Background: both ends of a toothed belt meet in a printer's carriage. Grooves in the carriage hold the teeth; this part keeps them there. Measure from the carriage's grooved face, the belt's centre line, and the lower end of the seat.
- Belt: GT2, 6 wide, with a backing 0.63 thick that stands out of the grooved face.
- Seat: 33 long, from 7 on one side of the centre line to 9.8 on the other, where a wall rises.
- Two pilot holes for 2.9 mm tapping screws, 10 deep: 6 from the centre line toward the wall, at 8 and 26 up.
- The belt passes up to 50 N and reverses constantly.
- The ends must come out again when a belt is changed.
- Yearly need: 60.

The carriage's grooves take the pull, so this part only has to stop the teeth from climbing out. It is a flat block, 6.9 mm thick, 16.6 wide and 32.8 long. That fills the seat less 0.2 mm at the wall and the top.

A groove 6.6 wide and 0.63 deep runs its whole length. It is exactly as deep as the backing, so the block closes on the carriage's face and the teeth cannot lift, while the screws do not crush the belt.

The block covers fifteen tooth grooves, about seven for each belt end, so each tooth carries around 7 N. Two 3.4 mm holes pass the screws; 16 mm ones reach 9 mm into the pilots.

Printed solid in ASA on its outer face, in 0.1 mm layers, it has its shallow groove on top, where its depth is easiest to hold. Whole layers make it 0.6 deep, so the screws press the backing by 0.03 mm, which its rubber takes up.

CAD program (build123d, mm):

```python
"""Belt clamp, drawn where it sits in the carriage: the grooved face is at x = 6.11, the belt's centre line at y = -16 with the wall toward +y, and the seat's lower end at z = -27."""

import math
from build123d import *

R_RAIL = 310  # from the printer's middle to the face that the carriage's rail lies on
PLAY = 0.2
M3 = 3.4
R_BELT = 281
BELT_PITCH = 2
PULLEY_TEETH = 20
PITCH_R = PULLEY_TEETH * BELT_PITCH / (2 * math.pi)
BELT_IN, BELT_OUT = PITCH_R - 0.254, PITCH_R + 0.376
BLOCK_H = 13
R_BLOCK = R_RAIL - BLOCK_H
CARRIAGE_HALF = 15
CARRIAGE_DEEP = 23
CARRIAGE_FOOT = 27
CLAMP_BACK, CLAMP_Y, CLAMP_SCREWS = -6.2, -10, (-19, -1)
X = Vector(1, 0, 0)
Z = Vector(0, 0, 1)
CUT, UP = Mode.SUBTRACT, (Align.CENTER, Align.CENTER, Align.MIN)


def at(point, way=Z, across=None):
    """A place whose z points along way."""
    return Location(Plane(point, x_dir=across, z_dir=way))


def block(x, y, z, mode=Mode.ADD):
    """A box between limits."""
    with Locations((sum(x) / 2, sum(y) / 2, sum(z) / 2)):
        Box(*(abs(b - a) for a, b in (x, y, z)), mode=mode)


def boss(start, way, d, length, mode=Mode.ADD):
    with Locations(at(start, way)):
        Cylinder(d / 2, length, align=UP, mode=mode)


def bore(start, way, d, length):
    boss(start, way, d, length, CUT)


belt = R_BELT - R_BLOCK
with BuildPart() as clamp:
    block((BELT_IN, CARRIAGE_HALF - 2), (-CARRIAGE_DEEP, CLAMP_BACK - PLAY), (-CARRIAGE_FOOT, 6 - PLAY))
    block((BELT_IN, BELT_OUT), (belt - 3.3, belt + 3.3), (-CARRIAGE_FOOT, 6), CUT)
    for z in CLAMP_SCREWS:
        bore((BELT_IN, CLAMP_Y, z), X, M3, 10)

result = clamp.part
```
